A belt drives the reducer of the ice cream beater. Please design the pulley on the reducer's input shaft.

The motor gives 750 W at 1,400 rpm and carries a pulley of 71 mm pitch diameter. The reducer wants about 710 rpm. The belt is a cogged V-belt of section A, 13 mm wide and 1,280 mm long, and the shafts are 473 mm apart.

From the shaft's shoulder outward: the shaft is 19 mm thick and 40 mm long, with a 6 mm key from 4 to 36 mm. The belt's middle plane is 14 mm from the shoulder. The pulley must not creep along the shaft, and a fitter must be able to pull it off from the open end.

It runs indoors in dry air, for long spells every day. Yearly need: 200.

The speeds ask for 71 × 1,400 / 710 = 140 mm pitch diameter. The motor's 5.1 N m becomes 10.1 N m here, or about 1,060 N at the key. That is light work for aluminium 6061-T6, which turns quickly.

- **Rim:** 146.6 mm outside and 20 mm wide. The groove is 12 mm deep at 38°, the standard angle for section A above 118 mm; the small pulley's 34° would not fit the belt here.
- **Hub:** 40 mm across and 12 mm long, on the outer side, where a key reaches its M6 set screw. The screw presses on the shaft's key and stops creep.
- **Bore:** 19.02 mm with a lead-in and a 6 mm keyway.

Groove and bore are cut in one chucking, so the belt runs true. The keyway is broached, and the pulley is hard-anodised against wear by the belt. Bore, keyway and thread are masked for this: a coat of 40 µm grows outward by half its thickness and would take 0.04 mm off the bore, which has only 0.02 mm of play on the shaft.

The model, in CadQuery:

```python
"""Reducer pulley. z = 0 is its inner face, 4 mm outward from the shaft's shoulder; z points to the shaft's open end."""

import math
import cadquery as cq

LEAD_IN = 0.5
PULLEYS = (71, 140)
PULLEY_W = 20
PULLEY_HUB = 12
HUB_ACROSS = 40
BELT_W = 13
BELT_OVER = 3.3
GROOVE_ANGLES = (34, 38)
GROOVE_DEPTH = 12
MOTOR_SHAFT = 19
KEY_W = 6

PULLEY_BORE, KEYWAY_TOP = MOTOR_SHAFT + 0.02, MOTOR_SHAFT / 2 + 2.8


def vee(width, depth, angle, outside, middle):
    """A belt's or its groove's section, as radius and z."""
    narrow = width / 2 - depth * math.tan(math.radians(angle / 2))
    return [(outside, middle - width / 2), (outside - depth, middle - narrow), (outside - depth, middle + narrow), (outside, middle + width / 2)]


pitch_d = PULLEYS[1]
angle = GROOVE_ANGLES[1]

high = PULLEY_W + PULLEY_HUB

groove = (
    cq.Workplane("XZ")
    .polyline(vee(BELT_W, GROOVE_DEPTH, angle, pitch_d / 2 + BELT_OVER, PULLEY_W / 2))
    .close()
    .revolve(360, (0, 0, 0), (0, 1, 0))
)
keyway = cq.Workplane("XY").box(KEYWAY_TOP, KEY_W, high, centered=(False, True, False))  # DIN 6885 keyway
screw_hole = (
    cq.Workplane("YZ", origin=(HUB_ACROSS / 2, 0, PULLEY_W + PULLEY_HUB / 2))
    .circle(6 / 2)
    .extrude(-(HUB_ACROSS / 2 - KEYWAY_TOP + 0.5))
)

pulley = (
    cq.Workplane("XY")
    .circle(pitch_d / 2 + BELT_OVER)
    .extrude(PULLEY_W)
    .faces(">Z")
    .workplane()
    .circle(HUB_ACROSS / 2)
    .extrude(PULLEY_HUB)
    .faces(">Z")
    .workplane()
    .hole(PULLEY_BORE)
    .faces("<Z")
    .edges(cq.selectors.RadiusNthSelector(0))
    .chamfer(LEAD_IN)
    .cut(groove)
    .cut(keyway)
    .cut(screw_hole)
)

result = pulley
```
